- Joins servo, second finger and distance sensor to the front plate of an indoor robot.
- Datum: plate's underside; centre line; line through both finger pivots.
- Plate: two M2.5 screws from above, 16.5 mm to each side, 20 behind. Its notch is 42 wide and ends 11 behind.
- Chassis, under the same plate: front wall 24.85 behind; an ear on each side, from 21.5 outwards and down to 6.5 below datum.
- Servo, fitted from below: axis 8.2 left. Case 22.8 x 12.2, middle 2.9 left, top 0.1 below datum. Ears' top 4.4 below; their holes 27.8 apart.
- Second finger: M2 pivot screw 8.2 right, over the end of the servo's case, on a seat 4.15 up. Side load 22 N.
- Sensor, looking ahead: head 13.6 x 7, middle 15.2 right, 11.8 below. Its 21 x 9 board faces ahead 19.5 behind; screw 10.2 from the head's middle, towards the centre.
- Two 0.8 mm aerial wires come down 6.5 and 9 left, 21 behind, through a slot in the plate (21 wide, from 14.5 to 22.5 behind), and need holding.
- A drop pulls down with 5 N, 10 ahead.
- Yearly need: 20.

The second pivot lies above the end of the servo's case, so the base has to reach over it.

- **Cradle:** a 5 mm frame with a window for the case. The servo comes up from below until its ears meet the frame, and two screws hold it.
- **Bridge:** a slab 1.9 mm thick clears the case by 0.3 mm. A 10 mm boss on it holds a brass M2 insert.
- **Arms:** two arms, 9 mm wide, run back under the plate to inserts for its screws. In a drop the base levers about the arms' rear ends, 4.5 mm behind the screws: 5 N x 34.5 / (2 x 4.5) = 19 N a screw.
- **Inserts:** they are melted in with a hot tip, and their holes are 0.3 mm smaller than the knurls (3.2 for 3.5 mm under the plate, 2.7 for 3 mm in the boss). With only 0.06 mm, as for a close press fit, the inserts could pull out, because a powder print scatters by more than that.
- **Notch:** the cradle rises only 0.6 mm into it, mostly as a chamfer. That guides the base into place, and the screws do the holding.
- **Sensor:** its head looks through a window in a 4 mm lug below the right arm.
- **Wires:** two eyes pass the aerials, and a knot above each takes a pull. Their ends tuck into two small holes.

Bridge, lug and frame point different ways, so I print it in PA12 powder, without supports or tooling.

The part in FreeCAD (millimetres):

```python
"""Gripper base. Cradle that the servo hangs under, bridge for the second finger's pivot, and a lug for the sensor. The cradle's back fits the front plate's notch.

z = 0 is the floor under the robot: the plate's underside is at z = 26.3, and the line through the pivots at y = -57. -y is ahead, +x is left."""

import FreeCAD as App
import Part
from FreeCAD import Vector

SIDES = (1, -1)  # left, right
BELT_T = 2
SPROCKET_R = 17.5
AXLE_Z = SPROCKET_R + BELT_T
MOTOR_H = 10
MOTOR_GAP = 0.3
FIT = 0.15  # play on each side of a bought part in a printed pocket
GRIP = 0.15  # interference on each side of an insert's knurls, more than a powder print's scatter
MOTOR_FLOOR = AXLE_Z - MOTOR_H / 2
TUB_TOP = MOTOR_FLOOR + MOTOR_H + MOTOR_GAP
INSERT_D, INSERT_L = 3.5, 4  # M2.5
SCREW_HOLE = 2.8  # clearance for M2.5
LEAD_IN = 0.5
DECK_T = 1.5
DECK_TOP = TUB_TOP + DECK_T
NOTCH_W, NOTCH_Y, NOTCH_R = 42, -46, 3
SERVO_L = 22.8
SERVO_W = 12.2
SERVO_EAR_T = 2.5
SERVO_HOLES = 27.8
SERVO_UP = 6.8
SERVO_AXIS = 6.1
SERVO_Z = 19.4  # underside of its ears; the case's floor, 15.9 lower, clears a 3 mm step on the ground
PIVOT_X, PIVOT_Y = 8.2, -57
FINGER_Z = 30.6
BUSH_BORE = 2.2
BUSH_PLAY = 0.15
BRIDGE_D, BRIDGE_TOP = 10, FINGER_Z - BUSH_PLAY
SERVO_X = PIVOT_X + SERVO_AXIS - SERVO_L / 2  # middle of its case
SERVO_SCREWS = [(SERVO_X + s * SERVO_HOLES / 2, PIVOT_Y) for s in SIDES]
CRADLE_L, CRADLE_W = 35, 16.5
BASE_SCREWS = [(s * 16.5, -37) for s in SIDES]
BASE_ARM_W, BASE_T, CRADLE_T, CROSSBAR_W = 9, 5, 5, 7.5
BASE_Z = DECK_TOP - BASE_T
EYE_X, EYE_Y, TUCK_X, TUCK_Y, TUCK_DEEP = (6.5, 9), -36, (10, 13), -46.5, 4  # where the aerials pass and end
SENSOR_X, SENSOR_Y, SENSOR_Z = -15.2, -37.5, 14.5  # middle of its head, on the board's front face
SENSOR_HEAD = (13.6, 7, 8)
SENSOR_BOARD = (21, 9, 1)
SENSOR_SHIFT = 2.7
SENSOR_HOLE_X = 10.2
SENSOR_LUG_T, SENSOR_LUG_RIM = 4, 1.5
SENSOR = App.Placement(Vector(SENSOR_X, SENSOR_Y, SENSOR_Z), App.Rotation(Vector(1, 0, 0), 90))  # z points ahead


def block(x, y, z, length, width, height):
    """Box with the middle of its underside at x, y, z."""
    return Part.makeBox(length, width, height, Vector(x - length / 2, y - width / 2, z))


def rounded_block(x, y, z, length, width, height, radius):
    """The same with its upright edges rounded."""
    box = block(x, y, z, length, width, height)
    upright = [e for e in box.Edges if abs(e.CenterOfMass.z - z - height / 2) < 0.01]
    return box.makeFillet(radius, upright)


def insert_holes(places, z, depth):
    """Holes for M2.5 heat-set inserts, with room for the screws' ends below."""
    holes = []
    for x, y in places:
        holes += [
            Part.makeCylinder(INSERT_D / 2 - GRIP, INSERT_L + 0.3, Vector(x, y, z - INSERT_L - 0.3)),
            Part.makeCone(INSERT_D / 2 - GRIP, INSERT_D / 2 + 0.3, 0.3, Vector(x, y, z - 0.3)),
            Part.makeCylinder(SCREW_HOLE / 2, depth, Vector(x, y, z - depth)),
        ]
    return holes


seat, case_top, servo_back = SERVO_Z + SERVO_EAR_T, SERVO_Z + SERVO_UP + 0.3, PIVOT_Y + SERVO_W / 2 + 0.25
top = seat + CRADLE_T

# cradle
notch_l = NOTCH_Y - PIVOT_Y
base = rounded_block(0, NOTCH_Y - FIT - notch_l / 2, seat, NOTCH_W - 2 * FIT, notch_l, CRADLE_T, NOTCH_R)
base = base.fuse(rounded_block(SERVO_X, PIVOT_Y, seat, CRADLE_L, CRADLE_W, CRADLE_T, 2)).removeSplitter()
base = base.makeChamfer(LEAD_IN, [e for e in base.Edges if e.CenterOfMass.z > top - 0.01])

# crossbar and arms
arm_x, arm_y = BASE_SCREWS[0]
arm_r = BASE_ARM_W / 2
outer, inner = arm_x + arm_r, arm_x - arm_r
crossbar_back = servo_back + CROSSBAR_W
front_line = Part.makePolygon([
    Vector(outer, arm_y, BASE_Z),
    Vector(outer, servo_back, BASE_Z),
    Vector(-outer, servo_back, BASE_Z),
    Vector(-outer, arm_y, BASE_Z),
])
right_end = Part.Arc(
    Vector(-outer, arm_y, BASE_Z), Vector(-arm_x, arm_y + arm_r, BASE_Z), Vector(-inner, arm_y, BASE_Z)
).toShape()
back_line = Part.makePolygon([
    Vector(-inner, arm_y, BASE_Z),
    Vector(-inner, crossbar_back, BASE_Z),
    Vector(inner, crossbar_back, BASE_Z),
    Vector(inner, arm_y, BASE_Z),
])
left_end = Part.Arc(
    Vector(inner, arm_y, BASE_Z), Vector(arm_x, arm_y + arm_r, BASE_Z), Vector(outer, arm_y, BASE_Z)
).toShape()
outline = Part.Wire(front_line.Edges + [right_end] + back_line.Edges + [left_end])
arms = Part.Face(outline).extrude(Vector(0, 0, BASE_T))
front_corners = [
    e for e in arms.Edges
    if abs(e.CenterOfMass.z - BASE_Z - BASE_T / 2) < 0.01 and e.CenterOfMass.y < servo_back + 0.01
]
arms = arms.makeFillet(2, front_corners)
# eyes for the aerials; a knot above each keeps a pull off the receiver
arms = arms.fuse(rounded_block(EYE_X[1], EYE_Y, BASE_Z, 9, 4, BASE_T, 1))
arms = arms.cut([Part.makeCylinder(0.75, BASE_T, Vector(x, EYE_Y, BASE_Z)) for x in EYE_X])
base = base.fuse(arms).removeSplitter()

# window for a 9 g servo's case
base = base.cut(block(SERVO_X, PIVOT_Y, seat, SERVO_L + 0.5, SERVO_W + 0.5, CRADLE_T))

# bridge
bridge = rounded_block(-PIVOT_X, PIVOT_Y, case_top, BRIDGE_D + 1, SERVO_W + 3, top + 1.5 - case_top, 2)
bridge = bridge.fuse(Part.makeCylinder(BRIDGE_D / 2, BRIDGE_TOP - top, Vector(-PIVOT_X, PIVOT_Y, top)))
base = base.fuse(bridge.removeSplitter()).removeSplitter()
base = base.cut([  # for an M2 insert
    Part.makeCylinder(1.5 - GRIP, 3.4, Vector(-PIVOT_X, PIVOT_Y, BRIDGE_TOP - 3.4)),
    Part.makeCylinder(BUSH_BORE / 2, 4.6, Vector(-PIVOT_X, PIVOT_Y, BRIDGE_TOP - 4.6)),
])
base = base.cut([Part.makeCylinder(0.8, CRADLE_T, Vector(x, y, seat)) for x, y in SERVO_SCREWS])

# the sensor's head goes through the lug from behind
lug = rounded_block(
    SENSOR_SHIFT, 0, 0, SENSOR_BOARD[0] + SENSOR_LUG_RIM, SENSOR_HEAD[1] + 2 * SENSOR_LUG_RIM, SENSOR_LUG_T, 1
)
neck_l = BASE_Z - SENSOR_Z
neck = block(BASE_SCREWS[1][0] - SENSOR_X, neck_l / 2, 0, BASE_ARM_W - 2, neck_l, SENSOR_LUG_T)  # up to the right arm
lug = lug.fuse(neck).removeSplitter()
lug = lug.cut([
    block(0, 0, 0, SENSOR_HEAD[0] + 2 * FIT, SENSOR_HEAD[1] + 2 * FIT, SENSOR_LUG_T),
    Part.makeCylinder(0.8, SENSOR_LUG_T, Vector(SENSOR_HOLE_X, 0, 0)),
])
base = base.fuse(lug.transformed(SENSOR.toMatrix())).removeSplitter()

base = base.cut(insert_holes(BASE_SCREWS, DECK_TOP, BASE_T + 1))
# the aerials' ends tuck in here
base = base.cut([Part.makeCylinder(0.6, TUCK_DEEP, Vector(x, TUCK_Y, BASE_Z)) for x in TUCK_X])

result = base.removeSplitter()
Part.show(result)
```
